This shaft carries and turns a 526 mm sample table that users take off for cleaning. Datum: the lower bearing's lower face, z up.

- Bearings: bore 20, at z 0 to 12 and 29 to 41, with a spacer between the inner rings. A washer and M8 screw close the stack from below.
- Belt pulley: bore 25, z 54 to 72, M5 set screw at z 68.
- Table: underside at z 88, with a 30 mm recess 3.5 deep, two M5 thumb screws opposite each other at radius 32.5, and a slot for a 3 mm pin at radius 38, a quarter turn from them. The set screw lies 22.5° beyond the pin.
- Loads: 3.2 N m of drive, 13 N m of tilt from a hand on the rim.
- A fixed opening of radius 44 surrounds the top.
- 400 a year.

Everything here is concentric, so the spindle is turned with its seats in one chucking. Aluminium is enough: 13 N m on the 20 mm section at the upper bearing gives 17 MPa.

The bearing seat is 20.01 for a light press and ends at a shoulder at z 41. At the bottom the shaft stops 0.5 mm short of the lower ring's face, so the end washer clamps the inner rings and not the shaft. Above the shoulder it is 24.98 for the pulley, with a milled flat under the set screw. The flat stops slip, and a burr there does not lock the pulley on.

On top is a flange of 42 mm radius, 8 thick, which gives the thumb screws up to 8 mm of thread and the table a broad seat. A 29.96 spigot, 3 high, centres the table, and a pressed pin at radius 38 fixes its angle each time it goes back.

CAD program (FreeCAD, mm):

```python
"""Spindle."""

import FreeCAD as App
import Part
from FreeCAD import Vector
from math import cos, radians, sin

CHASSIS_Z = 59
RIM_Z = 116
HEAD_TURN = 22.5  # from the table's pin to the pulley's set screw, anticlockwise from above; the set screw lies on +y
TABLE_T = 10
TABLE_Z = RIM_Z - TABLE_T
THUMB_R = 32.5
SPIGOT_D = 30
KEY_R = 38
BEARING_W = 12
BEARING_SPAN = 29
BEARING_Z = CHASSIS_Z - BEARING_SPAN - BEARING_W  # the spindle's z 0 as a height in the machine; CHASSIS_Z, RIM_Z, TABLE_Z and PULLEY_TOP are such heights too
HUB_R = 42
HUB_T = 8
PULLEY_TOP = 82
DOWEL_TIGHT = 2.98


def polar(r, angle):
    return r * cos(radians(angle)), r * sin(radians(angle))


def turned(*profile):
    """A round piece from its profile of (radius, z)."""
    points = [Vector(r, 0, z) for r, z in profile]
    face = Part.Face(Part.makePolygon(points + points[:1]))
    return face.revolve(Vector(0, 0, 0), Vector(0, 0, 1), 360)


THUMBS = [polar(THUMB_R, a - HEAD_TURN) for a in (0, 180)]
TABLE_KEY = polar(KEY_R, 90 - HEAD_TURN)
SHOULDER_Z, HUB_Z = BEARING_SPAN + BEARING_W, TABLE_Z - BEARING_Z
SPINDLE_END = 0.5  # short of the lower ring's face, so that the end washer clamps the inner rings
SPINDLE = [(9.5, SPINDLE_END), (10.005, SPINDLE_END + 0.5), (10.005, SHOULDER_Z), (12.49, SHOULDER_Z), (12.49, HUB_Z - HUB_T), (HUB_R, HUB_Z - HUB_T),
           (HUB_R, HUB_Z), (SPIGOT_D / 2 - 0.02, HUB_Z), (SPIGOT_D / 2 - 0.02, HUB_Z + 2.5), (SPIGOT_D / 2 - 0.5, HUB_Z + 3)]
SET_SCREW_Z = PULLEY_TOP + 4

p = turned((0, SPINDLE_END), *SPINDLE, (0, SPINDLE[-1][1]))
cuts = [Part.makeCylinder(8 / 2, 20, Vector(0, 0, SPINDLE_END))]
cuts += [Part.makeCylinder(5 / 2, HUB_T, Vector(x, y, HUB_Z - HUB_T)) for x, y in THUMBS]
cuts.append(Part.makeCylinder(DOWEL_TIGHT / 2, HUB_T, Vector(*TABLE_KEY, HUB_Z - HUB_T)))
# the flat for the pulley's set screw
cuts.append(Part.makeBox(30, 10, 9.525, Vector(-30 / 2, 16.5 - 10 / 2, SET_SCREW_Z - BEARING_Z - 9.525 / 2)))

result = p.cut(cuts)
Part.show(result)
```
